- End stop on a stone-cutting gantry machine. It holds the polyurethane buffer that catches the gantry if it overruns.
- It stands on the middle line of a side beam, a 180 mm square steel tube with an 8 mm wall. Datum: the beam's top face.
- Buffer: 30 mm across, 20 mm long, stud M8 x 18. Its axis lies 67 mm above the datum and points along the beam.
- A roof-shaped folding cover passes overhead. Its underside is 86 mm above the datum at the middle, falling to 80 mm at 15 mm to either side.
- Load along the buffer's axis: 4.1 kN with the drive stalled. In a runaway, 830 kg arrives at 0.42 m/s.
- Damp, with some stone slurry.
- 160 a year.

The post is a short cantilever, pushed 67 mm above its root. A length of 30 mm square S235 bar does it: sawn, tapped once and welded to the beam.

At 4.1 kN the root sees 4,100 x 67 / 4,500 = 61 MPa. The runaway is harsher. It brings 73 J, and if the buffer gives 10 mm the force peaks near 14.6 kN, which is about 218 MPa against a yield of 225 for S235 this thick. With the drive still pushing, the post may bend. I accept that for a rare crash, and it should be tested.

The bar ends 12 mm above the buffer's axis, at 79 mm, just under the cover. That backs all but the top 3 mm of the buffer. The M8 thread is 20 mm deep for the 18 mm stud, and its drill stops inside the bar. Paint follows welding.

CAD program (OpenSCAD, mm):

```openscad
// Y stop post.

$fn = 96;
eps = 0.01;

PLATE = 24;
PITCH = [[3, 0.5], [4, 0.7], [5, 0.8], [6, 1], [8, 1.25], [10, 1.5], [12, 1.75], [16, 2], [20, 2.5]];
BLOCK_H = 45;
POST = 30;
LEG = 180;
SIDE_Z = 615;
SIDE_TOP = SIDE_Z + LEG;
PAD_T = 19;  // pad under the gantry's rail, not under this post
SADDLE_Z = SIDE_TOP + PAD_T + BLOCK_H + PLATE;
Y_BUFFER_Z = SADDLE_Z - 21 - SIDE_TOP;

height = Y_BUFFER_Z;

module drill(d, depth) {
    translate([0, 0, -eps])
        cylinder(d = d, h = depth + eps);
}

// A blind thread, drilled three pitches deeper.
module tap(screw, depth) {
    pitch = lookup(screw, PITCH);
    drill(screw, depth);
    drill(round((screw - pitch + 0.01) * 10) / 10, depth + 3 * pitch);
}

difference() {
    translate([-POST / 2, -POST / 2, 0])
        cube([POST, POST, height + 12]);
    translate([POST / 2, 0, height])
        rotate([0, -90, 0])
            tap(8, 20);
}
```
